Behind a motor, a small gas cylinder works a lever that turns the shaft to a fixed position. One bracket on the motor's tail must carry cylinder, lever pivot and a sensor board.

Datum: shaft axis at the tail face; y up, z into the motor, mm.
- Motor: four M4 threads, 8 deep, on a 60 circle at 45°. An 18 mm shaft comes out of a 25 mm opening.
- Cylinder: 39.5 square, standing on a face at y = 81. Its 10 mm rod points down at x = -30, z = -10.5. M5 threads lie 13 either side of the rod in x and z.
- Pivot: M5 shoulder screw at (37.4, 46.5), loaded with 67 N.
- Board: two pressed-in M3 standoffs at (44, 0) and (67, 20), for 4.2 holes.
- The cylinder pushes with up to 83 N.
- A disc of 32 radius turns at z = -21.
- Dry, warm room air. 150 a year.

Everything hangs on one folded plate, which holds cylinder and pivot in line. The motor's four screws take both forces, 83 + 67 = 150 N. I use 3.04 mm stainless 304, laser-cut and bent once. The main face lies on the motor; a flange 42 mm wide turns back under the cylinder.

The push acts 10.5 mm from the motor's face: 83 × 10.5 = 870 N·mm at the bend, over a section modulus of 65 mm³, or 13 MPa. Prying at the cylinder's screws may double that, still far below yield.

Only two of the cylinder's four threads are used, those away from the bend. The other two lie past the motor's face, where there is no flange.

The central hole is 28 mm and clears the motor's 25 mm opening. The rod's hole is 11 mm, 0.5 mm round the rod. It runs 1 mm into the bend, so it is drilled after folding. The outline is trimmed round the holes.

The model, in FreeCAD:

```python
"""Positioner bracket."""

import math

import FreeCAD as App
import Part
from FreeCAD import Vector

GA11 = 3.04
CLEAR = {3: 3.4, 4: 4.5, 5: 5.5, 6: 6.6, 8: 9}
CLINCH_HOLE = 4.2
MOTOR_TAIL = 66
CAM_FLAT = 32
ROLLER_R, ROLLER_LIFT, LEVER_ARM, LEVER_Z, LEVER_T = 8, 13, 38, 52.5, 6
LEVER_SWING = math.degrees(math.asin(ROLLER_LIFT / 2 / LEVER_ARM))
PIVOT_AT = (LEVER_ARM * math.cos(math.radians(LEVER_SWING)), CAM_FLAT + ROLLER_R + ROLLER_LIFT / 2)
PISTON_X = -30
BRACKET_Y = 81
BRACKET_BORE = 28
TAIL_SCREW_R = 30
PIVOT_HOLE = 5.1
PISTON_Z = LEVER_Z + LEVER_T / 2
TACH_AT = (47, 10)
TACH_HOLES = [(-3, -10), (20, 10)]
X, Y, Z = Vector(1, 0, 0), Vector(0, 1, 0), Vector(0, 0, 1)


def ring_of(radius, count, start=0):
    angles = [math.radians(start + k * 360 / count) for k in range(count)]
    return [(radius * math.cos(a), radius * math.sin(a)) for a in angles]


def grid_of(dx, dy, nx=2, ny=2):
    return [((i - (nx - 1) / 2) * dx, (j - (ny - 1) / 2) * dy) for i in range(nx) for j in range(ny)]


TAIL_SCREWS = ring_of(TAIL_SCREW_R, 4, 45)


def outline(points):
    """A polygon through (x, y), or (x, y, corner radius)."""
    corners = [Vector(p[0], p[1], 0) for p in points]
    bends = []
    for i, p in enumerate(points):
        corner = corners[i]
        if len(p) == 2:
            bends.append([corner])
            continue
        r = p[2]
        a = (corners[i - 1] - corner).normalize()
        b = (corners[(i + 1) % len(corners)] - corner).normalize()
        half = a.getAngle(b) / 2
        start = corner + a * (r / math.tan(half))
        middle = corner + (a + b).normalize() * (r / math.sin(half) - r)
        end = corner + b * (r / math.tan(half))
        bends.append([start, middle, end])
    edges = []
    for i, bend in enumerate(bends):
        edges.append(Part.LineSegment(bends[i - 1][-1], bend[0]).toShape())
        if len(bend) == 3:
            edges.append(Part.Arc(*bend).toShape())
    return Part.Face(Part.Wire(edges))


def drill(part, places, way, d, depth):
    return part.cut([Part.makeCylinder(d / 2, depth, Vector(*p), way) for p in places])


def at_z(points, z):
    return [(p[0], p[1], z) for p in points]


def about(centre, points, z):
    return [(centre[0] + x, centre[1] + y, z) for x, y in points]


CYLINDER_HOLES = grid_of(26, 26)
ROD_HOLE = 11
CYLINDER_SCREWS = CYLINDER_HOLES[1::2]  # on the side away from the bracket's bend


def bracket_as_folded():
    back, left, right = MOTOR_TAIL - GA11, PISTON_X - 21, PISTON_X + 21

    # The sheet's section in y, z, with inside bend radius GA11
    section = outline([
        (BRACKET_Y, PISTON_Z - 20),
        (BRACKET_Y, MOTOR_TAIL, 2 * GA11),
        (-32, MOTOR_TAIL),
        (-32, back),
        (BRACKET_Y - GA11, back, GA11),
        (BRACKET_Y - GA11, PISTON_Z - 20),
    ])
    # A third of a turn about the diagonal takes x, y to y, z
    section.Placement = App.Placement(Vector(left, 0, 0), App.Rotation(Vector(1, 1, 1), 120))
    sheet = section.extrude(X * (78 - left))

    blank = outline([
        (left, BRACKET_Y), (left, 40, 10), (-42, 20, 10), (-42, -32, 10), (36, -32, 10),
        (78, -4, 6), (78, 36, 6), (48, 58, 6), (right, 58, 6), (right, BRACKET_Y),
    ]).extrude(Z * MOTOR_TAIL)
    part = sheet.common(blank)

    part = drill(part, [(0, 0, back)], Z, BRACKET_BORE, GA11)
    part = drill(part, at_z(TAIL_SCREWS, back), Z, CLEAR[4], GA11)
    part = drill(part, [(*PIVOT_AT, back)], Z, PIVOT_HOLE, GA11)
    part = drill(part, about(TACH_AT, TACH_HOLES, back), Z, CLINCH_HOLE, GA11)
    part = drill(part, [(PISTON_X + x, BRACKET_Y, PISTON_Z - z) for x, z in CYLINDER_SCREWS], -Y, CLEAR[5], GA11)
    return part


def make_positioner_bracket():
    """On the motor's tail, whose face lies here at z = 66, not 0; x and y are the brief's. Its flange carries the cylinder."""
    part = drill(bracket_as_folded(), [(PISTON_X, BRACKET_Y, PISTON_Z)], -Y, ROD_HOLE, 2 * GA11)
    return part.removeSplitter()


result = make_positioner_bracket()
Part.show(result)
```
